A cable cap sits on the flat top of a motor's die-cast brake housing. The joint has to be closed to IP40, and the wires must not chafe on the metal.

Datum: the cable's axis and the housing's top.
- Under the cap is a recess of 22.8 x 10.3 mm. Its ceiling, a ledge 0.75 mm wide round the edge, stands 1.2 mm above the housing once the cap is screwed down.
- Two M2.5 screws pass at 9 mm on either side of the axis.
- The wires go through an 8.5 mm hole on the axis, in a wall about 2.7 mm thick.
- The plug on the wires, 4.25 x 3.2 mm, has to pass after the seal is on the cable. Plugged in, it stands in the hole's lower end, and the wires leave its top about 2 mm below the housing's top.
- Some oil mist, up to 40 °C around the motor.

12,000 are needed a year.

Sealing the joint and lining the hole are done by one moulding, so the fitter has nothing loose to place. NBR stands oil, and compression moulding suits a small flat part with a short sleeve.

The gasket is 22.6 x 10.1 mm, 0.1 mm inside the recess on each side. It is 1.5 mm thick, so the 1.2 mm recess squeezes it by 0.3 mm, or 20%. The screw holes are 2.6 mm and close round the screws.

The window is 6.5 mm across; the plug measures 5.3 mm over its corners and goes through. Round the window a bush of 8.3 mm drops 2.5 mm below the gasket, with a wall of about 0.9 mm. It covers the upper edge and nearly all of the hole. The last 0.2 mm and the lower edge stay bare, but the plug stands about 0.5 mm up inside the bush, so the wires leave it above that edge and don't touch the metal. A slight taper lets it find the hole and leave the mould.

CAD program (CadQuery, mm):

```python
"""Brake cap seal. With a bush that lines the hole in the housing"""

import cadquery as cq

LEAD_HOLE_D = 8.5
BUSH_L = 2.8
SEAL_T = 1.5
SEAL_SQUEEZE = 0.3
SKIRT = 0.85
SEAL_PLAY = 0.1
SEAL_HOLE_D = 2.6

# Brake cap
CAP_WIDTH = 24.5
CAP_FRONT = 6
CAP_BACK = 6
CAP_R = 1
SCREW_X = 9
CABLE = 6

inset = SKIRT + SEAL_PLAY
inside, outside = CABLE / 2 + 0.25, LEAD_HOLE_D / 2 - SEAL_PLAY

# A gasket inside the cap's skirt; drawn unsqueezed.
seal = (
    cq.Workplane("XY", origin=(0, (CAP_BACK - CAP_FRONT) / 2, -SEAL_SQUEEZE))
    .rect(CAP_WIDTH - 2 * inset, CAP_FRONT + CAP_BACK - 2 * inset)
    .extrude(SEAL_T)
    .edges("|Z")
    .fillet(max(CAP_R - inset, 0.6))
    .faces(">Z")
    .workplane(origin=(0, 0, 0))
    .hole(2 * inside)
    .pushPoints([(SCREW_X, 0), (-SCREW_X, 0)])
    .hole(SEAL_HOLE_D)
)

# A half section (radius, z), revolved about z.
bush = (
    cq.Workplane("XZ")
    .polyline([
        (inside, -SEAL_SQUEEZE),
        (outside, -SEAL_SQUEEZE),
        (outside - 0.04, -BUSH_L),
        (inside + 0.04, -BUSH_L),
    ])
    .close()
    .revolve(360, (0, 0, 0), (0, 1, 0))
)

result = seal.union(bush)
```
